- Upper half of a drone's front frame: holds two folding arms, two side tubes, the tank's front sensor and the nose cover.
- Datum: x from the centre plane, y rearward, z from the ground; symmetrical in x, except for the sensor's lead.
- Lower half: meets at z 490; M5 threads at (116, −294) and (100, −206), 6.5 mm dowel seats at the first.
- Arms: point 34.5° forward of sideways; end face through (191.9, −257.9). A 12 mm hinge pin passes (213.8, −226.1, 484.6), a 12 mm latch pin (156.3, −285.1, 496.0). Both lean 8° round the arm. Arm parts fill 22 mm above these points.
- Side tubes: 26 × 38 mm, x 175, z 490 at y −168, rising 14° rearward; M5 threads in the top, 22 mm either way along the tube from there.
- Sensor: screws at (16, −228), 300 N; its lead goes down at (68, −228).
- Cover: screws at (77, −286), seat z 565.
- Cables: half of a 34 mm grommet's hole in each arm's end face, on the arm's axis; half of a hole 30 mm wide in the front wall at x 88. The lower half has the rest.
- Each arm lifts with 371 N·m.
- Outdoors; 30,000 a year.

So many seats at odd angles suit one die casting, and 30,000 a year pays for its die. The material is A380, painted, because its copper lets it corrode outdoors. The shell is a 2.5 mm plate with walls that taper from 3.3 mm at the plate to 2.2 mm at the seam, open toward the lower half so that it leaves the die straight.

The arm loads enter at the corners. Each pin gets a lug 18 mm long, 27 mm across at the hinge and 23 at the latch. Webs tie the lugs to the walls, and a 2 mm doubler stiffens the plate between them. The lugs are cored, then reamed along the leaning axes in a jig.

The pins also pass through the lower half, so both halves must line up. Dowel seats of 6.5 H7, held to a position of 0.08 mm, do that.

Posts 21 mm across give the side tubes' screws seats square to the 14° slope. Bosses behind the plate hold the sensor's M4 threads. Two slim bosses rise to z 565 for the cover, which saves separate pillars.

The model, in CadQuery:

```python
"""Front frame top."""

import math
import cadquery as cq

BOTH = (1, -1)
HUB, SWEEP, LENGTH, LEAN = (857, -715, 490), -34.5, 807, -8
REAR_HUB_Z = 594
M4_PITCH = 0.7
PIVOT_Y = 39
PIN_D = 12
KNUCKLE_D, KNUCKLE_HALF, FRICTION_T, LUG_OUT, LUG_D, LINK_LUG_D = 25, 21, 1, 40, 27, 23
LUG_IN = KNUCKLE_HALF + FRICTION_T
LUG_MID = (LUG_IN + LUG_OUT) / 2
LINK_AT = (-14, -43)
SHELL_H, SHELL_T, SHELL_WALL = 30, 2.5, 2.5
SHELL_TOP = SHELL_H + SHELL_T
SIDE_X = 175
SIDE_W = 26
SIDE_H = 38
SIDE_Y, SIDE_GRIP, SIDE_SCREW = (-168, 250), 36, 22  # middles of the two clamped lengths
CABLE_HOLE, NOSE_HOLE_X = 36, 88
LUG_PLATE = [(-1, 22, 0), (8, 36, 2), (2, 50, 3), (-26, 54, 0), (-34, 40, 0), (-42, -40, 0), (-14, -53, 3), (-1, -40, 3)]
LUG_DOUBLER = [(0, -32), (0, 40), (-26, 40), (-34, 26), (-34, -32)]  # inside the plates, between the lugs
FRONT_POSTS = [(116, -294), (100, -206)]
DOWEL_D, DOWEL_L = 6.5, 8  # sleeves in the posts beside the hinges bring the halves' lugs in line
SENSOR_LEAD_X = 68
FRONT_SENSOR_Y = -228
SENSOR_SCREW = 16
COVER_SCREW = (77, -286)
COVER_SCREW_Z = 574 + 0.14 * (COVER_SCREW[0] - 72) + 0.23 * (COVER_SCREW[1] + 270)  # on the nose valley
LEAD_IN = 0.6
SIDE_SLOPE = math.degrees(math.atan2(REAR_HUB_Z - HUB[2], SIDE_Y[1] - SIDE_Y[0]))


def inset(corners, by, least=0.3):
    """A polygon of (x, y[, radius]) corners, moved inward; round corners keep the least radius."""
    points = [cq.Vector(c[0], c[1], 0) for c in corners]
    turn = math.copysign(1, sum(a.cross(b).z for a, b in zip(points, points[1:] + points[:1])))
    moved = []
    for k, (corner, point) in enumerate(zip(corners, points)):
        a = (point - points[k - 1]).normalized()
        b = (points[(k + 1) % len(points)] - point).normalized()
        at = point + cq.Vector(0, 0, 1).cross(a + b) * (turn * by / (1 + a.dot(b)))
        radius = max(corner[2] - by * math.copysign(1, turn * a.cross(b).z), least) if corner[2:] and corner[2] else 0
        moved.append((at.x, at.y, radius))
    return moved


def outline(corners, z):
    """The face inside a polygon of (x, y[, radius]) corners."""
    face = cq.Face.makeFromWires(cq.Wire.makePolygon([cq.Vector(c[0], c[1], z) for c in corners], close=True))
    for x, y, *radius in corners:
        if radius and radius[0]:
            corner = min(face.Vertices(), key=lambda v: math.hypot(v.X - x, v.Y - y))
            face = face.fillet2D(radius[0], [corner])
    return face


def oblong(width, height, radius=0, at=(0, 0)):
    return [(at[0] + a * width / 2, at[1] + b * height / 2, radius) for a, b in ((1, 1), (-1, 1), (-1, -1), (1, -1))]


def both_sides(corners):
    return [*corners, *[(-c[0], *c[1:]) for c in reversed(corners)]]


def pad(corners, start, end, draft=0):
    """An extrusion that has the given outline at start and narrows by the draft toward end."""
    first = outline(corners, start)
    if not draft:
        return cq.Solid.extrudeLinear(first, cq.Vector(0, 0, end - start))
    last = outline(inset(corners, abs(end - start) * math.tan(math.radians(draft))), end)
    return cq.Solid.makeLoft([first.outerWire(), last.outerWire()], True)


def boss(d, start, end, at=(0, 0), draft=1):
    """A round boss that is d across at start and narrows by the draft toward end."""
    length = abs(end - start)
    return cq.Solid.makeCone(
        d / 2,
        d / 2 - length * math.tan(math.radians(draft)),
        length,
        cq.Vector(at[0], at[1], start),
        cq.Vector(0, 0, math.copysign(1, end - start)),
    )


def turned(corners):
    """A revolve of (radius, height) corners."""
    return cq.Workplane("XZ").polyline(corners).close().revolve(360, (0, 0, 0), (0, 1, 0)).val()


def spot(frame, *point):
    return (frame * cq.Location(point)).toTuple()[0]


def bore(frame, d, depth, kind="drill"):
    """A hole down from the frame, with the drill that goes in first."""
    core, deep = {
        "drill": (d, depth),
        "tap": (d - M4_PITCH, depth + 2 * M4_PITCH),
        "ream": (d - 0.2, depth + 0.5),
    }[kind]
    step = [(d / 2, -depth), (core / 2, -depth)] if core < d else []
    mouth = [(d / 2, 1)]
    if kind == "ream":
        mouth = [(d / 2 + LEAD_IN, 1), (d / 2 + LEAD_IN, 0), (d / 2, -LEAD_IN)]
    return turned([(0, 1), *mouth, *step, (core / 2, -deep), (0, -deep - 0.3 * core)]).moved(frame)


def arm_frame(side=1):
    """Upright, on the tube's axis at the stop face, x along the arm."""
    x, y, z = HUB
    return cq.Location((side * x, y, z), (0, 0, 90 + side * (SWEEP - 90))) * cq.Location((-LENGTH, 0, 0))


def side_frame(side=1):
    """On a side tube's axis in the middle of its front grip, y along the tube."""
    return cq.Location((side * SIDE_X, SIDE_Y[0], HUB[2]), (SIDE_SLOPE, 0, 0))


def frame_plan():
    """The walls of the front frame, seen from above."""
    def corner(x, y, radius=0):
        at = spot(arm_frame(), x, y, 0)
        return at[0], at[1], radius

    inner, outer, horn = SIDE_X - 18, SIDE_X + 19, SIDE_Y[0] + SIDE_GRIP + 2
    hinge = [(outer, corner(0, PIVOT_Y)[1] + 2, 0), corner(0, 22), corner(0, -30), corner(-31, -30, 3)]
    return both_sides([(128, -196, 6), (inner, -172, 6), (inner, horn, 0), (outer, horn, 0), *hinge, (126, -305, 8)])


def pin_frames(side):
    """The hinge pin's and the link shaft's, seen from the arm frame."""
    lean = cq.Location((0, 0, 0), (LEAN * side, 0, 0))
    return [lean * cq.Location((x, side * y, 0)) for x, y in ((0, PIVOT_Y), LINK_AT)]


mid, plan = HUB[2], frame_plan()
under, top = mid + SHELL_H, mid + SHELL_TOP
posts = both_sides(FRONT_POSTS)
dowels = both_sides(FRONT_POSTS[:1])
plate_threads = both_sides([(SENSOR_SCREW, FRONT_SENSOR_Y)])  # M4 in a boss behind the plate, for the front load sensor
cover_screws = both_sides([COVER_SCREW])

notches, lugs, wells, bores = [], [], [], []
bosses = [boss(10, under, mid, at, 1) for at in posts]
bosses += [boss(8, under + 1, under - 4, at, 2) for at in plate_threads]
bosses += [boss(9, top - 1, COVER_SCREW_Z - 6, at, 1) for at in cover_screws]

for side in BOTH:
    level = arm_frame(side)
    horn = pad(oblong(SIDE_W + 2, 12, at=(side * SIDE_X, SIDE_Y[0] + SIDE_GRIP)), mid, under, 1.5)
    tube = cq.Solid.makeBox(40, 560, SIDE_H + 0.6, cq.Vector(-20, -60, -SIDE_H / 2 - 0.3)).moved(side_frame(side))
    notches.append(horn.intersect(tube))
    notches.append(cq.Solid.makeCylinder(CABLE_HOLE / 2, 7, cq.Vector(-6, 0, -1), cq.Vector(1, 0, 0)).moved(level))
    # cables to the nose
    notches.append(cq.Solid.makeCylinder(15, 10, cq.Vector(side * NOSE_HOLE_X, -298, mid - 1), cq.Vector(0, -1, 0)))

    lugs.append(pad([(x, side * y, r) for x, y, r in LUG_PLATE], SHELL_H, SHELL_TOP, 3).moved(level))
    doubler = pad([(x, side * y) for x, y in LUG_DOUBLER], SHELL_H, SHELL_H - 2, 20).moved(level)
    bosses.append(doubler.intersect(pad(inset(plan, 1), mid, under)))

    for leaning, d, heading in zip(pin_frames(side), (LUG_D, LINK_LUG_D), (-155, 140)):
        pin = level * leaning
        x, y, _ = spot(leaning, 0, 0, LUG_MID)
        centre = level * cq.Location((x, y, SHELL_H), (0, 0, side * heading))
        webs = [
            pad(oblong(36, 4.8, at=(18, edge * (d / 2 - 2.9))), 0, -25, 1.5).moved(centre).cut(pad(inset(plan, 1.5), mid, top))
            for edge in BOTH
        ]
        if d == LINK_LUG_D:  # fills the wedge between web and wall, which would leave a knife edge on the die
            webs.append(boss(6, SHELL_H, 0, (LINK_AT[0] - 2.5, side * -30.3), 1.5).moved(level))
        # its cone leads the knuckle in
        slab = turned([(0, LUG_IN), (KNUCKLE_D / 2 - 1, LUG_IN), (40, LUG_IN + 4), (40, LUG_OUT), (0, LUG_OUT)]).moved(pin)
        barrel = boss(d, 0, 25, draft=1.5).fuse(boss(d, 0, -25, draft=1.5)).moved(centre)
        bosses += [shape.intersect(slab) for shape in (barrel, *webs)]
        lugs.append(pad(oblong(32, d - 1, at=(16, 0)), 0, SHELL_T, 3).moved(centre))
        for end in BOTH:  # cored for the pin from both ends
            x, y, z = spot(pin, 0, 0, LUG_MID + end * 5)
            wells.append(boss(PIN_D - 1.8, z - end * 4, z + end * 20, (x, y), -0.8))
        bores.append(bore(pin * cq.Location((0, 0, LUG_OUT)), PIN_D, LUG_OUT - KNUCKLE_HALF, "ream"))

    # seats of the screws that hold the side tubes
    for along in BOTH:
        seat = side_frame(side) * cq.Location((0, along * SIDE_SCREW, SIDE_H / 2 + 3))
        at = spot(seat, 0, 0, 0)[:2]
        if along > 0:  # runs out into the end wall
            post = pad(oblong(21, 34, 10, (at[0], at[1] + 6.5)), top - 0.5, mid, 2).intersect(pad(inset(plan, 1), mid, top))
        else:
            post = boss(21, top - 0.5, mid, at, 2)
        bosses.append(post.intersect(cq.Solid.makeCylinder(30, 43, cq.Vector(0, 0, -3)).moved(seat)))
        wells.append(boss(16, top + 1, mid, at, 2).intersect(cq.Solid.makeCylinder(30, 40).moved(seat)))
        bores.append(bore(seat, 5.5, 4))

bores += [bore(cq.Location((x, y, top)), 5.5, SHELL_TOP + 1) for x, y in posts]
bores += [bore(cq.Location((x, y, mid), (180, 0, 0)), DOWEL_D, DOWEL_L / 2 + 0.5, "ream") for x, y in dowels]
bores += [bore(cq.Location((x, y, top)), 4, SHELL_T + 5.5, "tap") for x, y in plate_threads]
bores += [bore(cq.Location((x, y, COVER_SCREW_Z - 6)), 4, 10, "tap") for x, y in cover_screws]
bores.append(bore(cq.Location((SENSOR_LEAD_X, FRONT_SENSOR_Y, top)), 10, SHELL_T + 1.5))

# a plate, its walls and the lugs of two hinges
shell = (
    cq.Workplane(obj=pad(plan, under, mid, 0.6))
    .cut(cq.Workplane().newObject([pad(inset(plan, SHELL_WALL), mid, under, 1.5), *notches]))
    .union(cq.Workplane().newObject([pad(plan, under, top, 3), *lugs, *bosses]))
    .cut(cq.Workplane().newObject(wells))
)

result = shell.cut(cq.Workplane().newObject(bores))
```
